This is the front half of a camera ball on an unmanned helicopter. It shields a zoom and a thermal camera and holds their windows.

Datum: the ball's centre, with the cameras looking along −y and z up. The rear half has a radius of 56 mm and meets yours at y 0, with M3 threads at x ±21, z ±38. Its side cheeks run on round the front, with inner faces at x ±32.

The zoom lens is 29 mm across, on z 11; the thermal lens is 17 mm across, on z −19.5. Both end at y −43.5. Their windows are flat discs, 38 and 20 mm across and 1.5 mm thick, to be bonded in. Protect their edges from knocks.

The ball turns under a crossbar 59.5 mm from its centre, so stay within 59 mm. Dust, dry weather, 2 g at most. We need 40 a year.

A thin spherical shell with two window seats and four screw columns carries almost no load. Sintered PA12 makes it in one piece, with a 1.8 mm wall. It is 63.4 mm wide, so it drops between the cheeks with 0.3 mm to spare at each side.

The windows seat at y −46, 2.5 mm ahead of the lenses. Each lies in a pocket 0.4 mm larger than the glass, on a 1.5 mm thick ledge for the bond, with openings of 34 and 16 mm.

A flat disc's outer face is then at y −47.5. At the top of the zoom window a 56 mm sphere reaches only y −47.3, so the edge would stand proud. I raise a patch round both windows to a 57.5 mm radius, which covers the edges and still clears the crossbar by 2 mm.

Four M3 screws sit deep in 6.2 mm counterbores, with 4 mm of nylon under their heads. They pull the shell straight back on the rear half.

The model, in CadQuery:

```python
"""Front shell."""

import cadquery as cq

CLEAR = {2: 2.4, 2.5: 2.9, 3: 3.4, 4: 4.5, 5: 5.5}
BALL_R = 56
BAND_HALF = 35
SHELL_SCREWS = (21, 38)
ZOOM_Z, THERMAL_Z, WINDOW_Y, ZOOM_D, THERMAL_D = 11, -19.5, -46, 38, 20
SHELL_WALL, CHEEK = 1.8, BAND_HALF - 3
WINDOWS = ((ZOOM_D, ZOOM_Z), (THERMAL_D, THERMAL_Z))


def front(y):
    """A workplane at y that faces the front (-y), with x and z as its axes."""
    return cq.Workplane("XZ", origin=(0, y, 0))


def screws(y, d, length):
    """Cylinders at the four shell screws, from y towards the front."""
    return (
        front(y)
        .rarray(2 * SHELL_SCREWS[0], 2 * SHELL_SCREWS[1], 2, 2)
        .circle(d / 2)
        .extrude(length)
    )


nose = (
    front(-10)
    .center(0, 3.5)
    .rect(46, 77)
    .extrude(50)
    .edges("|Y")
    .fillet(12)
    .intersect(cq.Workplane("YZ").sphere(BALL_R + 1.5))
)

room = cq.Workplane("YZ").sphere(BALL_R - SHELL_WALL).cut(screws(0, 9, 50))
for d, z in WINDOWS:
    room = room.cut(front(WINDOW_Y + 1.5).center(0, z).circle((d + 4) / 2).extrude(15))

part = (
    cq.Workplane("YZ")
    .sphere(BALL_R)
    .union(nose)
    .intersect(front(0).rect(2 * (CHEEK - 0.3), 120).extrude(60))
    .cut(room)
)

for d, z in WINDOWS:
    part = part.cut(front(WINDOW_Y).center(0, z).circle((d + 0.4) / 2).extrude(15))
    part = part.cut(front(WINDOW_Y + 3).center(0, z).circle((d - 4) / 2).extrude(4))

part = part.cut(screws(0, CLEAR[3], 4)).cut(screws(-4, 6.2, 50))

# recess over the zoom window
recess = front(-41.5).center(0, 38).rect(8, 3).extrude(18.5).edges("|Y").fillet(1.2)

result = part.cut(recess)
```
